A small clamp screw, M3.5 x 0.35, has to carry its nut round by a quarter turn before it starts to lift it, and must not shake loose afterwards. Your part provides the drag between the two. It sits in a blind cross hole in the screw's thread, 0.8 mm across and 0.7 mm deep, measured from the thread's crest. The nut's thread has a bore of 3.12 mm and runs over it. About 20 Nmm of drag is wanted, and it should survive repeated setting. The part must hold in the hole by itself. Oil, coolant and -20 to +60 °C; 500,000 a year.

The drag has to come from something softer than the steel threads that springs back after each setting. Nylon PA6 does this and stands oil.

A plain cylinder is enough. At 0.9 mm it is 0.1 mm larger than its hole, so it presses in and stays. But nylon keeps its volume when squeezed, so a pellet as long as the hole's 0.7 mm would grow to about 0.7 x (0.9 / 0.8)² = 0.89 mm and stand 0.19 mm out of the thread's crest, where the nut has no room for it and would jam or shear it off. The pellet is therefore 0.55 mm long; pressed in, it grows to 0.55 x (0.9 / 0.8)² = 0.70 mm and fills the hole up to the thread's crest. The nut's bore is (3.5 - 3.12) / 2 = 0.19 mm deeper than that, so its ridges cut nearly 0.2 mm into the nylon and rub there. The 20 Nmm is an estimate to be tested.

It is injection moulded, parted through its axis and gated in the inner end, where the gate's mark stays away from the nut.

The part in CadQuery (millimetres):

```python
"""Locking pellet."""

import cadquery as cq

PELLET_D = 0.9
PELLET_L = 0.55  # pressed in, it grows to fill the hole's 0.7

result = cq.Workplane("XY").circle(PELLET_D / 2).extrude(PELLET_L)
```
